When a user turns an air regulator down, the excess pressure escapes through the middle of its piston. A push rod normally closes that path, and this part is the soft seat between the two.
- It sits in a round pocket in the piston, 6.6 mm across and 1.2 mm deep, with a 1.5 mm vent hole in the centre of its floor.
- A ring with a 5.2 mm hole closes the pocket flush and must hold the part in.
- The brass rod comes through that hole. Its flat end is 3.6 mm across.
- The rod presses with up to 38 N, and must seal against 8 bar outside with the vent at atmosphere.
- Air must not leak round the back of the part to the vent.
- It meets condensate and mineral oil between 0 and 45 °C.
- 50,000 are needed each year, fitted by hand either way up.

The rod must seal against something soft, and air must not creep behind it. A flat ring does both. It is stamped from NBR sheet, which withstands mineral oil, and being flat it can't be fitted the wrong way up.

The sheet is 1.5 mm thick in a 1.2 mm pocket. The clamping ring squeezes it by 0.3 mm, or 20%, which seals its back and holds it still.

The outside is 6.4 mm. That drops into the 6.6 mm pocket by hand and leaves 0.6 mm under the clamping ring all round.

The hole is 1.5 mm, the same as the vent, so it doesn't narrow the way out. The rod's end then covers a band (3.6 - 1.5) / 2 = 1.05 mm wide round it, enough to seal if the rod sits slightly off centre.

The model, in build123d:

```python
"""Relief gasket."""

from build123d import *

GASKET_D = 6.4
GASKET_T = 1.5
RELIEF_D = 1.5


def revolved(profile, plane=Plane.XY, mode=Mode.ADD):
    """Revolves (radius, height) points about the plane's normal; a third number rounds that corner."""
    with BuildSketch(Plane(plane.origin, plane.x_dir, -plane.y_dir)) as section:
        Polygon(*[point[:2] for point in profile], align=None)
        for r, z, radius in (point for point in profile if len(point) == 3):
            fillet(section.vertices().sort_by_distance((r, z))[0], radius)
    revolve(section.sketch, Axis(plane.origin, plane.z_dir), mode=mode)


d = GASKET_D
bore = RELIEF_D
length = GASKET_T

with BuildPart() as piece:
    revolved([(bore / 2, 0), (d / 2, 0), (d / 2, length), (bore / 2, length)])

result = piece.part
```
